- Hand-turned ring that sets the friction brake of a microscope's focus drive.
- Datum: the flange face of the fixed bearing; distances run outward along its axis.
- Bearing thread: M22 x 1, male, from 1.5 to 5.5 mm.
- The ring pushes a wave washer, 24.4 x 34 mm, outward. The washer's far side stays at 7.1 mm. It gives 85 N at 2.0 mm height and 190 N at 1.0 mm.
- A brake disc, 46 mm across, turns from 7.6 to 13.5 mm. A knob 55 mm across begins at 13.5 mm. Neither may be touched.
- The setting must not creep as the disc turns.
- A second copy closes the same gap on the drive's other side, unloaded.
- 4,000 a year; indoors, handled daily.

The washer's height must change by 1 mm, which on a 1 mm pitch is about one turn of the ring. Its seat therefore travels from 5.1 to 6.1 mm off the flange.

I turn it from 6061 bar and anodise it. Thread, washer seat and bores are all concentric and come from one axis. The threaded part is 5.1 mm long and keeps at least 3.6 mm of the bearing's thread engaged over the whole setting. A recess, 34.4 mm across and 1 mm deep, centres the washer.

Beyond it the bore opens to 50 mm, which leaves 2 mm all round the turning disc. The ring is 12.3 mm long, so at full tension it still clears the knob by 0.2 mm.

The outside is 60 mm, wider than the knob, with 30 flutes 0.8 mm deep for the fingers. An M3 screw with a nylon tip, reached through a 3.3 mm hole in the rim, brakes the thread without marking it.

CAD program (CadQuery, mm):

```python
"""Tension collar. z runs outward; the bearing's flange face is at z = 45, and the washer seat is drawn 5.5 mm off it."""

import cadquery as cq

EDGE = 0.3

COLLAR_Z = 45.4
WASHER_Z = 50.5
BRAKE_D = 34
COLLAR_THREAD, COLLAR_D, COLLAR_H, FLUTE_D = 22, 60, 12.3, 4
COLLAR_LOCK = COLLAR_THREAD / 2 + 6  # brakes the collar on its thread

top = COLLAR_Z + COLLAR_H
thread_r, seat_r, outer_r = COLLAR_THREAD / 2, (BRAKE_D + 0.4) / 2, COLLAR_D / 2

# Outside corners are chamfered.
collar = (
    cq.Workplane("XZ")
    .polyline([
        (thread_r + EDGE, COLLAR_Z),
        (outer_r - EDGE, COLLAR_Z),
        (outer_r, COLLAR_Z + EDGE),
        (outer_r, top - EDGE),
        (outer_r - EDGE, top),
        (25 + EDGE, top),
        (25, top - EDGE),
        (25, WASHER_Z + 1),
        (seat_r + EDGE, WASHER_Z + 1),
        (seat_r, WASHER_Z + 1 - EDGE),
        (seat_r, WASHER_Z),
        (thread_r + EDGE, WASHER_Z),
        (thread_r, WASHER_Z - EDGE),
        (thread_r, COLLAR_Z + EDGE),
    ])
    .close()
    .revolve(360, (0, 0, 0), (0, 1, 0))
)

flutes = (
    cq.Workplane("XY", origin=(0, 0, COLLAR_Z - 1))
    .polarArray(COLLAR_D / 2 + 1.2, 0, 360, 30)
    .circle(FLUTE_D / 2)
    .extrude(COLLAR_H + 2)
)

lock = (
    cq.Workplane("YZ", origin=(COLLAR_LOCK, 0, 48))
    .circle(3.3 / 2)
    .extrude(14)
    .union(cq.Workplane("YZ", origin=(COLLAR_LOCK + 1, 0, 48)).circle(3 / 2).extrude(-8))
    .rotate((0, 0, 0), (0, 0, 1), 186)
)

result = collar.cut(flutes).cut(lock)
```
